Three of these press an aluminium main and a copper tap onto the base of a line clamp, one at each bolt. Dimensions are in mm from the point on the bolt's axis about which the cap rocks, z upward.

- An M10 bolt stays upright while the cap rocks 20.3° with its main side up and 14.9° the other way.
- Above sits a pad, 20 × 23, hollowed to radius 20.5 about the datum.
- Main: 5.1 to 14.2 across, at x −14, in a base groove of radius 7.5 centred at (−14, 10.5).
- Copper liner, held for good: 27.5 long, centred at x 13.2, back at z 10; 9 wide there, 8.2 at its face 2.6 lower.
- Base land when empty: top at z 8.2, x −6.9 to 5.2, then falling at 45° toward the tap.
- Bolt force up to 12.5 kN; reactions at x −14 and about 12.7.
- Bolts 29.5 apart; 300,000 caps a year.

The back is an arc of 20.5 mm radius about the datum, so it turns under the pad without tipping it. That arc, the jaw and the liner's dovetail all run lengthwise, so the cap is extruded and sawn to 27.5 mm, which leaves 2 mm to its neighbour.

Only the bolt's slot is milled. It is 10.5 mm wide, and its ends flare upward to stop the cap on the shank at 22° and 16°, just past the tilts needed. A wall of 0.84 mm remains between the slot and the liner's channel.

Beside the slot, 17 mm of width and 11.9 mm of depth carry the bending. With the bolt force as a line load, 83 N·m over 401 mm³ gives 207 MPa, so the alloy is 6061-T6, which yields at 240.

The main's jaw is a hollow of 10 mm radius, wider than any conductor. The recess roof sits 0.4 mm above the land when empty. A round outer lip is crimped onto the liner.

The part in build123d (millimetres):

```python
"""Cap. The origin lies on the bolt's axis, 11 mm below the point about which the cap rocks; z is upward."""

from math import asin, cos, degrees, radians, sin, tan
from build123d import *

CAP_LENGTH = 27.5
EDGE_R = 0.6
BOLT_D = 10
GROOVE_R = 7.5  # for IEC 61089 conductors 5.1 to 14.2 across
GROOVE = (-14, 21.5)
LAND_RIGHT, LAND_TOP = 5.2, 19.2
CAP_INSERT_WIDTH, CAP_INSERT_X, CAP_INSERT_Z = 9, 13.2, 21  # it stands back, to leave a wall of 0.8 beside the bolt's slot
INSERT_HEIGHT = 2.6
DOVETAIL = 0.4
LIP_OPEN = 0.4  # play beside the insert before the lip is crimped
BEAD_R = 0.7  # bead on the cap's lip that the crimp presses flat
TILT, BACK_TILT = 22, 16  # for the thinnest copper beside the thickest aluminium, and the other way round
CROWN, CROWN_R = (0, 11), 20.5  # one arc about a point of the bolt's axis, so that the pad stays square at every tilt
CROWN_START, CROWN_END = 50, 150
NOSE_R, NOSE_TIP_R = 6, 0.8
FLUTE_R, FLUTE_DEPTH, FLUTE_ANGLE = 1.5, 0.3, 170  # shallow flute along the nose
FLANK_LENGTH, FLANK_ANGLE, FLANK_BLEND_R = 4.6, 12, 7
CAP_LIP_R, CAP_LIP_END = 3.6, -70
JAW_Z = 16.7
JAW_GROOVE, JAW_GROOVE_R, JAW_END = (GROOVE[0], 7.5), 10, 117
LAND_GAP = 0.4
SLOT_WIDTH = 10.5  # crosswise and flared upward by the two tilts, so that its end lies open beside the pad
PAD_TOP = 34.9


def polar(centre, radius, angle):
    return centre[0] + radius * cos(radians(angle)), centre[1] + radius * sin(radians(angle))


def corners(sketch, *points):
    return [sketch.vertices().sort_by_distance(point)[0] for point in points]


def rise_angle(centre, radius, z):
    """The angle above the horizontal at which a circle reaches height z."""
    return degrees(asin((z - centre[1]) / radius))


def recess_flank(z):
    """The point at height z on the cap's recess, clear of the groove's side."""
    return polar(GROOVE, GROOVE_R - LAND_GAP, rise_angle(GROOVE, GROOVE_R - LAND_GAP, z))


def land_shoulder(z):
    """The point at height z on the land's 45 degree shoulder toward the copper."""
    return LAND_RIGHT + LAND_TOP - z, z


def slot_centres(z):
    """The x of the slot's two round ends at height z. They lie along the bolt at full tilt."""
    return [side * ((z - CROWN[1]) * tan(tilt) + BOLT_D / 2 / cos(tilt) - SLOT_WIDTH / 2)
            for side, tilt in ((-1, radians(TILT)), (1, radians(BACK_TILT)))]


def dovetail(x, width, floor, mouth, crimped=True):
    """An insert's dovetail from the outer lip inward. The lip is extruded open and crimped shut after fitting."""
    inner, outer = x - width / 2, x + width / 2 + (0 if crimped else LIP_OPEN)
    return [(outer - DOVETAIL, mouth), (outer, floor), (inner, floor), (inner + DOVETAIL, mouth)]


def cap_section(crimped=True):
    nose_centre = polar(CROWN, CROWN_R - NOSE_R, CROWN_END)
    flank_end = polar(polar(CROWN, CROWN_R, CROWN_START), FLANK_LENGTH, -FLANK_ANGLE)
    lip_centre = polar(flank_end, CAP_LIP_R, 270 - FLANK_ANGLE)
    mouth, roof = CAP_INSERT_Z - INSERT_HEIGHT, LAND_TOP + LAND_GAP
    recess = [land_shoulder(mouth), land_shoulder(roof), recess_flank(roof), recess_flank(JAW_Z)]
    seat = dovetail(CAP_INSERT_X, CAP_INSERT_WIDTH, CAP_INSERT_Z, mouth, crimped)
    jaw_start = rise_angle(JAW_GROOVE, JAW_GROOVE_R, JAW_Z)
    with BuildSketch() as section:
        with BuildLine():
            lip = CenterArc(lip_centre, CAP_LIP_R, CAP_LIP_END, 90 - FLANK_ANGLE - CAP_LIP_END)
            crown = CenterArc(CROWN, CROWN_R, CROWN_START, CROWN_END - CROWN_START)
            nose = CenterArc(nose_centre, NOSE_R, CROWN_END, 180 - CROWN_END)
            jaw = CenterArc(JAW_GROOVE, JAW_GROOVE_R, jaw_start, JAW_END - jaw_start)
            Line(lip @ 1, crown @ 0)
            Polyline(lip @ 0, *seat, *recess, jaw @ 0)
            Line(jaw @ 1, nose @ 1)
        make_face()
        fillet(corners(section, crown @ 0), FLANK_BLEND_R)
        fillet(corners(section, jaw @ 1), NOSE_TIP_R)
        fillet(corners(section, jaw @ 0, *recess[1:], *seat[1:3]), EDGE_R)
        with Locations(polar(nose_centre, NOSE_R + FLUTE_R - FLUTE_DEPTH, FLUTE_ANGLE)):
            Circle(FLUTE_R, mode=Mode.SUBTRACT)
        if not crimped:
            with Locations(polar(seat[0], BEAD_R, 0)):
                Circle(BEAD_R)
    return section.sketch


crimped = True

with BuildPart() as cap:
    with BuildSketch(Plane.XZ):
        add(cap_section(crimped))
    extrude(amount=CAP_LENGTH / 2, both=True)
    for z in (JAW_Z, PAD_TOP):  # the bolt's slot
        left, right = slot_centres(z)
        with BuildSketch(Plane.XY.offset(z)), Locations(((left + right) / 2, 0)):
            SlotCenterToCenter(right - left, SLOT_WIDTH)
    loft(ruled=True, mode=Mode.SUBTRACT)

result = cap.part
```
